A warehouse robot's drive wheel hangs on a rocker, a steel plate 12 mm thick standing on edge, and a coil spring pushes its tail down with 210 N, rising to about 290 N at full swing. We need the piece, 1,600 a year, that gives the spring a seat on the tail: measured from the spring's upright axis, the rocker's level lower edge ends 27 mm ahead, the spring is 30 mm outside with an 8 mm fixed rod through it, and a rubber buffer, 30 mm across and rated at 1,500 N, stands below with its centre 29 mm ahead. The rocker swings 2 degrees each way about a pivot 415 mm ahead, and the tail must land on that buffer.

The spring stands beyond the end of the rocker, so its seat has to reach back from under the tail, and the same plate can serve as the landing for the buffer. A flat piece of S355, 40 wide, 64 long and 8 thick, does both. It is laser-cut and welded to the rocker's lower edge, then painted with it.

It lies against the last 17 mm of the rocker's level edge, right above the buffer, so the blow goes almost straight into the weld. Behind the weld the spring bends it by 290 × 27 = 7.8 Nm, which is 18 MPa in a section of 40 by 8.

A milled seat, 32 across and 3 deep, keeps the spring in place and leaves 5 mm under it. The hole for the rod is 12 across: the tail tilts and shifts a little as it swings, and 2 mm all round keeps it off the rod.

The part in CadQuery (millimetres):

```python
"""Spring perch. About the spring's axis: welded under the rocker's tail, it seats the spring and lands on the rear buffer."""

import cadquery as cq

BUFFER_D = 30
BUFFER_YS = (-335, 146)
SPRING_Y = 175
SPRING_D = 30
PERCH_W = 40
PERCH_T = 8
PERCH_SUNK = 3
SPRING_ROD_D = 8

length = SPRING_Y - BUFFER_YS[1] + (PERCH_W + BUFFER_D) / 2
perch = (
    cq.Workplane("XY")
    .center(0, (PERCH_W - length) / 2)
    .rect(PERCH_W, length)
    .extrude(PERCH_T)
    .edges("|Z")
    .fillet(8)
    .faces(">Z")
    .workplane(origin=(0, 0, 0))
    .cboreHole(SPRING_ROD_D + 4, SPRING_D + 2, PERCH_SUNK)
)

result = perch
```
